Three lever valves stand in a row above an oil tank, and the operator works them by hand. This part holds them upright on the tank's flat steel top. Measured from the tank's front end, the valve centres are at 190, 320 and 460 mm, all 72 mm above the tank top; each body is 48 mm wide and 74 mm high and has two M8 threads in its back, 23 mm above and below its centre. A hand may pull 150 N across the row, at a grip 470 mm above the tank top. It works outdoors, and the yearly need is 400.

A pull of 150 N at 470 mm bends the foot of the shelf with 70 Nm. If only 100 mm of a 6 mm plate's length resists it, the stress is 70,500 / 600 = 118 MPa, half the yield of S235. So a plain upright plate is enough, with no gussets to get in the way of bolts and hoses behind the valves.

It is 330 mm long, which leaves 6 mm beyond the outer valve bodies, and 112 mm high, 3 mm above their tops. The upper corners have a 10 mm radius, because hands pass there.

Six 9 mm holes take the M8 bolts from behind, at 49 and 95 mm above the tank. Outline and holes are laser cut together. The bottom edge is welded to the tank's top, and the plate is powder coated with the tank.

The model, in CadQuery:

```python
"""Valve shelf, drawn flat: x runs along the tank and y up.

Zero lies 1430 mm in front of the tank's front end and 418 mm below its top.
"""

import cadquery as cq

PLATE = 6
BED = 430
TOP_T = 12
VALVE_Y = (1620, 1750, 1890)
VALVE_Z = 490
VALVE_HOLES = [(-23, 0), (23, 0)]
WEB_Z1 = BED - TOP_T

y0, y1 = VALVE_Y[0] - 30, VALVE_Y[-1] + 30

holes = (
    cq.Workplane("XY")
    .pushPoints([(y, VALVE_Z + z) for y in VALVE_Y for z, _ in VALVE_HOLES])
    .circle(9 / 2)
    .extrude(PLATE, both=True)
)

result = (
    cq.Workplane("XY")
    .polyline([(y0, WEB_Z1), (y1, WEB_Z1), (y1, 530), (y0, 530)])
    .close()
    .extrude(PLATE / 2, both=True)
    .edges("|Z and >Y")
    .fillet(10)
    .cut(holes)
)
```
